- Positions an optical reader and its circuit board behind a motor. It goes on from the side, after the code disc is on the shaft.
- Datum: the motor's rear face and axis; the part slides in towards -x.
- Pilot on that face: 12 mm diameter, 1.5 mm high. Tapped M2.5 holes at radius 21 mm, at 0° and 207°.
- Shaft 8 mm; code disc 25.4 mm, lower face at 9.65.
- Reader: its slot starts 2.9 mm above its base, and the disc must clear the slot's floor by 0.35. M2.5 screws at (±10.48, -15.75), peg holes 2.4 mm at (±8.73, -12.02).
- Board: 1.6 mm thick, 33 mm wide, underside at 4.5, M2.5 screws at (±12.5, 9.5), soldered leads near y = -20 on a tongue 13.4 mm wide that lies between the reader's screws.
- It must turn 0.9° either way to set the index.
- Cover: inner walls 26.2 mm from the axis, screw tubes 5.8 mm at (±17.3, ±17.3).
- Up to 105 °C; 20,000 a year.

The reader's seat must lie at 9.65 - 0.35 - 2.9 = 6.4 mm, and stay there when hot. PBT with 30 % glass is stiff and stable enough, and a moulding gives every height in one piece.

A 2 mm plate, 51.6 mm across, has a 12.1 mm slot open to one side. It slides along the motor's face under the disc until the slot's round end meets the pilot, which then serves as the pivot. Flared corners guide it in.

The two screw slots allow 1° either way, a little more than the 0.9° asked. The notches round the cover's tubes have a radius of 4.1 mm against 2.9 mm, so they stay clear as it turns.

The reader stands directly on posts at 6.4 mm, not on the board, so the board's thickness does not enter the gap. Pegs of 2.3 mm locate it. Lower posts and a rib carry the board at 4.5 mm. Four holes of 3.5 mm take brass M2.5 inserts.

CAD program (CadQuery, mm):

```python
"""Encoder carrier. The motor's rear face is z = 0."""

import math
import cadquery as cq

LEAD_IN = 0.3
REAR_PILOT_D = 12
MOULD_DRAFT = 0.6
CARRIER_D, CARRIER_T = 51.6, 2
CARRIER_SLOT, CARRIER_FLARE = REAR_PILOT_D + 0.1, 1.5  # open to one side, so that the reader slides over the fitted disc
CARRIER_SCREW_AT, CARRIER_SCREW_ANGLES = 21, (0, 207)
CARRIER_SWING = 1  # degrees either way, to trim the index onto a full step
CARRIER_NOTCH_R = 4.1
POST_D, POST_H = 6.6, 4.5
READER_SEAT = 6.4  # the reader stands on the carrier itself, just clear of the board
INSERT_D, INSERT_L = 3.5, 4
BOARD_W = 33
TONGUE_W = 13.4
BOARD_SCREWS = [(-12.5, 9.5), (12.5, 9.5)]
READER_AT = 15.75  # from the axis to its screws, for a 25.4 disc
READER_SCREWS = [(-10.48, -READER_AT), (10.48, -READER_AT)]
PEG_X, PEG_Y = 8.73, 3.73 - READER_AT
READER_PEGS = [(-PEG_X, PEG_Y), (PEG_X, PEG_Y)]
PEG_D = 2.3
PEG_H = 1.8
PEG_SEAT_D = 3.2
ROOT_R = 0.5  # inside corners of the mouldings
COVER_SCREW_AT = 17.3  # on both axes
TUBE_BORE = 2.9


def slope(degrees):
    return math.tan(math.radians(degrees))


def turned(point, degrees):
    c, s = math.cos(math.radians(degrees)), math.sin(math.radians(degrees))
    return (point[0] * c - point[1] * s, point[0] * s + point[1] * c)


COVER_SCREWS = [turned((COVER_SCREW_AT, COVER_SCREW_AT), a) for a in (0, 90, 180, 270)]


def cones(points, z, bottom_r, top_r, height):
    """Upright cones standing at the points, at one height."""
    cone = cq.Solid.makeCone(bottom_r, top_r, height)
    return cq.Workplane(origin=(0, 0, z)).pushPoints(points).eachpoint(lambda loc: cone.moved(loc), True)


def plate():
    """The disc with its slot from the axis out to the side that goes first, flared at the mouth."""
    r, half = CARRIER_D / 2, CARRIER_SLOT / 2
    mouth_x = -math.sqrt(r**2 - half**2) + CARRIER_FLARE
    flare = math.asin(half / r) + CARRIER_FLARE / r  # the flare is measured along the rim
    rim_x, rim_y = -r * math.cos(flare), r * math.sin(flare)
    return (
        cq.Workplane("XY")
        .moveTo(0, half)
        .lineTo(mouth_x, half)
        .lineTo(rim_x, rim_y)
        .threePointArc((r, 0), (rim_x, -rim_y))
        .lineTo(mouth_x, -half)
        .lineTo(0, -half)
        .threePointArc((half, 0), (0, half))
        .close()
        .extrude(CARRIER_T)
    )


def screw_slot(angle):
    """A slot curved about the axis."""
    r, half = CARRIER_SCREW_AT, TUBE_BORE / 2
    start, end = angle - CARRIER_SWING, angle + CARRIER_SWING
    return (
        cq.Workplane("XY")
        .moveTo(*turned((r + half, 0), start))
        .threePointArc(turned((r + half, 0), angle), turned((r + half, 0), end))
        .threePointArc(turned((r, half), end), turned((r - half, 0), end))
        .threePointArc(turned((r - half, 0), angle), turned((r - half, 0), start))
        .threePointArc(turned((r, -half), start), turned((r + half, 0), start))
        .close()
        .extrude(CARRIER_T)
    )


def peg_seat(screw, peg):
    """The drafted web from a reader screw's post out to its peg."""
    dx, dy = peg[0] - screw[0], peg[1] - screw[1]
    return (
        cq.Workplane(origin=((screw[0] + peg[0]) / 2, (screw[1] + peg[1]) / 2, CARRIER_T))
        .slot2D(math.hypot(dx, dy) + PEG_SEAT_D, PEG_SEAT_D, math.degrees(math.atan2(dy, dx)))
        .extrude(READER_SEAT - CARRIER_T, taper=MOULD_DRAFT)
    )


def at_post_root(edge):
    c = edge.Center()
    return abs(c.z - CARRIER_T) < 0.01 and abs(c.x) < BOARD_W / 2 and abs(c.y) > CARRIER_SLOT / 2 + 1


lean = POST_H * slope(MOULD_DRAFT)
carrier = plate()
for a in CARRIER_SCREW_ANGLES:
    carrier = carrier.cut(screw_slot(a))
carrier = carrier.union(cones(BOARD_SCREWS, CARRIER_T, POST_D / 2 + lean, POST_D / 2, POST_H - CARRIER_T))

# the rib under the board's tongue
rib = (
    cq.Workplane(origin=(0, -READER_AT, CARRIER_T))
    .slot2D(TONGUE_W - 4, CARRIER_T)
    .extrude(POST_H - CARRIER_T, taper=MOULD_DRAFT)
)
carrier = carrier.union(rib)
carrier = carrier.edges().filter(at_post_root).fillet(ROOT_R)

seat_h = READER_SEAT - CARRIER_T
seats = cones(READER_SCREWS, CARRIER_T, POST_D / 2, POST_D / 2 - seat_h * slope(MOULD_DRAFT), seat_h)
carrier = carrier.union(seats)
for screw, peg in zip(READER_SCREWS, READER_PEGS):
    carrier = carrier.union(peg_seat(screw, peg))

carrier = carrier.union(cones(READER_PEGS, READER_SEAT, PEG_D / 2, PEG_D / 2 - 0.02, PEG_H))
carrier = carrier.faces(">Z").edges().chamfer(LEAD_IN)

carrier = carrier.cut(
    cones(COVER_SCREWS, 0, CARRIER_NOTCH_R, CARRIER_NOTCH_R + READER_SEAT * slope(MOULD_DRAFT), READER_SEAT)
)
for points, top in ((READER_SCREWS, READER_SEAT), (BOARD_SCREWS, POST_H)):
    carrier = (
        carrier.copyWorkplane(cq.Workplane(origin=(0, 0, top)))
        .pushPoints(points)
        .cboreHole(TUBE_BORE, INSERT_D, INSERT_L)
    )

result = carrier
```
